Two devices hold the service door of a wafer machine shut: a guard-lock switch and an air-driven bolt. Each needs a tongue on the door's inside, and one design must suit both. The door is 1.5 mm mild steel and opens into a clean process room.

Distances run from the door's inner face, heights from the tongue's underside.

- Bolt: 6 mm thick, upright, its axis at 26 mm. Its tip rests 6 mm below the tongue and rises 15 mm.
- Guard lock: its mouth begins at 16.5 mm and is 21 mm deep and 22 mm wide, centred on the tongue. It reaches from 4 mm below to 20 mm above.

The tongue swings in with the door, 595 mm from the hinge axis. Reckon with someone pulling hard on the locked door, say 300 N at the handle, 617 mm from that axis. With one tongue holding, that is 300 × 617 / 595 = 311 N. Quantity: 80 a year.

A right-angled strip does this job: one leg lies on the door and the other reaches into the lock. I cut it from 2 mm stainless 304 and bend it once, then passivate it. It rubs in the lock and on the bolt, and paint there would flake into the clean room.

The tongue reaches 34 mm. That puts 17.5 mm of it in the guard lock's mouth and leaves 3.5 mm before the mouth's end. At 16 mm wide it has 3 mm free on each side for the door's arc.

An 8 mm square hole is centred 26 mm from the door, with 1 mm of play round the 6 mm bolt. It leaves 4 mm of metal at the tip and at both sides. The strip at the tip takes the pull. As a simple beam over the hole it sees 311 × 8 / 4 / (2 × 4² / 6) = 117 MPa, and 304 yields at about 200.

The other leg is 30 mm high, which gives the weld two long edges.

The model, in OpenSCAD:

```openscad
// Lock tongue.

$fn = 96;

STOUT_SHEET = 2;
TONGUE = [16, 34, 30];

width = TONGUE[0];
reach = TONGUE[1];
foot = TONGUE[2];
eps = 0.01;

function arc(c, r, from, to, n = $fn / 4) =
    [for (i = [0:n]) let (a = from + (to - from) * i / n) c + r * [cos(a), sin(a)]];

// A plate or pocket with round corners, centred on the z axis.
module slab(size, h, r) {
    linear_extrude(h)
        offset(r)
            square([size[0] - 2 * r, size[1] - 2 * r], center = true);
}

// Sheet bent into an upright and a level leg. Inner radius t.
module folded(width, reach, foot, t) {
    c = [2 * t, 2 * t];
    rotate([90, 0, 0])
        linear_extrude(width, center = true)
            polygon(concat(
                [[0, foot]],
                arc(c, 2 * t, 180, 270),
                [[reach, 0], [reach, t]],
                arc(c, t, 270, 180),
                [[t, foot]]
            ));
}

difference() {
    folded(width, reach, foot, STOUT_SHEET);
    translate([reach - width / 2, 0, -eps])
        slab([width / 2, width / 2], STOUT_SHEET + 2 * eps, 1);
}
```
